- It anchors one pinned hinge of a control surface inside the wing, tailplane or fin of an unmanned aircraft. One kind for all 23 places; 460 a year.
- Datum: the hinge axis, x aft, z away from the nearest skin.
- Hinge: a barbed nylon shank, 3 mm in diameter, runs forward along x at z 0 and ends at x -24. It is glued in.
- Spar: a plywood spar with its front face at x -10, notched for the shank.
- Room: inside of the skin at z -2.4 in the wing, farther off in the tailplane and fin; opposite skin no nearer than z 5.4. Nothing else behind x -36, except a 3 mm servo lead along the wing at x -30, z 8.8, and a 1.5 mm foam core on the wing's skin, which has a pocket for the block: 18 mm wide, from x -27 aft.
- Load: up to 110 N along the shank, either way, if a servo stalls.
- Vibration from a petrol engine, and heat from the sun.

The shank needs a deep bed, because a thin plywood spar alone would hold it over only a few millimetres. I put a block on the front of the spar, from x -26 to x -10.1, with a 3.1 mm hole right through. That beds 13.9 mm of shank: 110 N on 131 mm² of glue is 0.84 MPa. A pull aft presses the block against the spar. A push forward loads the glued face, 16 x 7.4 mm, at about 1 MPa.

The height runs from z -2.36 to 5, so the block lies on the skin in the wing and still clears the thin tailplane. One shape then serves everywhere.

Sintered PA12 suits it: 460 small blocks fill gaps between larger pieces in the powder bed, and no mould has to be paid for. The open hole lets powder out and surplus glue through.

The part in CadQuery (millimetres):

```python
"""Hinge block. Bonded to the front of a rear spar; the front 13.9 mm of a hinge's shank is bedded in it."""

import cadquery as cq

BOND = 0.1  # glue line
REAR_SPAR_X = -10
HINGE_D = 3
HINGE_BLOCK = (16, 16, (-2.36, 5))  # length, width, and its faces from the axis

length, width, zs = HINGE_BLOCK
seat = (
    cq.Workplane("YZ", origin=(REAR_SPAR_X - length, 0, 0))
    .moveTo(0, sum(zs) / 2)
    .rect(width, zs[1] - zs[0])
    .moveTo(0, 0)
    .circle((HINGE_D + 0.1) / 2)
    .extrude(length - BOND)
)

result = seat
```
